- Closes the joint between two plastic caps that cover a transformer's steel core, on the side of the hole.
- The joint is a 0.4 mm gap running all round at mid-height. The caps' faces there lie at radius 49.35 mm from the axis and fall away by 1° above and below.
- Mains wire at 230 V is wound tight over it. The steel lies 2 mm behind.
- The surface path from wire to gap must be at least 5 mm on either side.
- It may take up to 0.3 mm of radius, since the hole must hold the windings.
- It also keeps the caps together until the wire binds them.
- About 105 °C; applied by hand; 5,000 a year.

A gap that mains wire crosses needs a cover that sticks, insulates and takes almost no room. Adhesive polyester tape does all three, and it holds the caps while the core goes to the winder.

The width follows from the surface path. At 12 mm, with 0.4 mm of it over the gap, 5.8 mm remains on each side, so a hand-laid tape may wander by 0.8 mm before the 5 mm is lost. Over half that width the caps fall away by only 0.1 mm, which the tape follows, so a plain cylindrical band is enough.

It is 0.15 mm thick and lies from radius 49.35 to 49.2 mm, half of the room allowed.

The model, in OpenSCAD:

```openscad
// Inner seam tape.

$fn = 360;

core_id = 103;
cap_room = 2.15; // play, wall and draft at the rim
seam_t = 0.15;
seam_w = 12;
seam_ri = core_id / 2 - cap_room - seam_t;
eps = 0.01;

module band(r) {
    difference() {
        cylinder(r = r + seam_t, h = seam_w, center = true);
        cylinder(r = r, h = seam_w + 2 * eps, center = true);
    }
}

band(seam_ri);
```
